Hands and batteries lean on the rim of a drone's hatch, which is pressed from 0.6 mm sheet. Design the support that stands under it at six places, between the arms. All sizes are from the hull's axis and its mid plane, z = 0.

- Rim: flat underside at z = 44.9, from about radius 139 outward.
- Bulkhead: 0.5 thick, top at z = 0.25. It has an opening 14.2 wide, from radius 139.1 to 147.1.
- Lower hull: inner face at z = -40 at radius 143, where it slopes 24° from level, rising outward. The support should reach it.
- At one place a nut plate, 18 wide, lies under the rim in the middle of the support. All six are to be alike.
- Keep out of the hatch, inside radius 137.
- It is fitted from above, before the upper hull goes on.
- Light, corrosion-proof, 1,800 a year.

The load runs straight down, so a flat upright of 1 mm 5052-H32 does the job, laser-cut, bent and anodised. There is no tool to pay for, and glue holds it.

It stands at radius 146. The body is 34 wide, rests on the bulkhead and has two windows of 24 x 13 to save mass. A stem 14 wide goes on through the opening, so the load also reaches the lower hull. Its toe is bent 66°, which lays a 6 mm flange along the 24° slope. The toe points inward, and the opening is deep enough to let it through from above.

At the top the head widens to 46. Two lugs, 11 wide, are bent square under the rim and give it two glued seats. They leave 24 mm between them, so the nut plate fits and one pattern serves all six places. The lugs' flanges end at radius 139, clear of the hatch.

CAD program (FreeCAD, mm):

```python
"""Rim strut. Stands on the bulkhead between two arms, with its stem through it. Its toe and lugs are bent inward, and bonded to the lower hull and under the rim.
Here y is the height from the hull's mid plane, and z runs outward from radius 146."""

import FreeCAD as App
import Part
from FreeCAD import Vector

WALL = 0.6
RIM_Z = 45.5
SHEET_T = 1
SHEET_BEND_R = 1
FLANGE_L = 6
BEND = SHEET_T + SHEET_BEND_R
LEDGE_T = 0.5
LEDGE_TOP = LEDGE_T / 2
STRUT_W = 34
STRUT_TOP = 41
STRUT_HEAD = (46, 6)
STEM_W = 14
TOE_Z = -36.8
TOE_BEND = 66
LUG_W, LUG_Z = 11, RIM_Z - WALL - BEND  # the hinge's nut plate lies between the lugs
STRUT_WINDOW, STRUT_PITCH = (24, 13), 18


def sheet(x, y, width, height):
    """A rectangle of sheet, centred on x and standing on y."""
    return Part.makeBox(width, height, SHEET_T, Vector(x - width / 2, y, 0))


def upright_edges(shape):
    """The edges through the thickness of a flat sheet."""
    return [e for e in shape.Edges if e.BoundBox.ZLength > SHEET_T / 2]


def strut_flat(toe_to, lugs_to):
    """The flat of a strut, with its stem down to one height and its two lugs up to the other."""
    flat = sheet(0, LEDGE_TOP, STRUT_W, STRUT_TOP - LEDGE_TOP)
    flat = flat.fuse(sheet(0, STRUT_TOP - STRUT_HEAD[1], *STRUT_HEAD)).removeSplitter()
    flat = flat.makeFillet(2.5, [e for e in upright_edges(flat) if e.CenterOfMass.y < STRUT_TOP - 1])
    stem = sheet(0, toe_to, STEM_W, LEDGE_TOP - toe_to)
    lug_x = (STRUT_HEAD[0] - LUG_W) / 2
    lugs = [sheet(x, STRUT_TOP, LUG_W, lugs_to - STRUT_TOP) for x in (-lug_x, lug_x)]
    flat = flat.multiFuse([stem] + lugs).removeSplitter()
    for side in (-1, 1):
        y = (STRUT_TOP + LEDGE_TOP) / 2 + side * STRUT_PITCH / 2
        window = sheet(0, y - STRUT_WINDOW[1] / 2, *STRUT_WINDOW)
        flat = flat.cut(window.makeFillet(2.5, upright_edges(window)))
    return flat


def bent_flange(end, heading, angle):
    """The bend and flange that carry on from an end face of the flat, turned inward."""
    centre = Vector(0, end.CenterOfMass.y, -SHEET_BEND_R)
    axis = Vector(0, 0, 1).cross(heading)
    bend = end.revolve(centre, axis, angle)
    along = App.Rotation(axis, angle).multVec(heading)
    flange = end.rotated(centre, axis, angle).extrude(along * FLANGE_L)
    return [bend, flange]


flat = strut_flat(TOE_Z, LUG_Z)
toe = [f for f in flat.Faces if abs(f.CenterOfMass.y - TOE_Z) < 0.01]
lugs = [f for f in flat.Faces if abs(f.CenterOfMass.y - LUG_Z) < 0.01]

flanges = []
for end in toe:
    flanges += bent_flange(end, Vector(0, -1, 0), TOE_BEND)
for end in lugs:
    flanges += bent_flange(end, Vector(0, 1, 0), 90)

result = flat.multiFuse(flanges).removeSplitter()
Part.show(result)
```
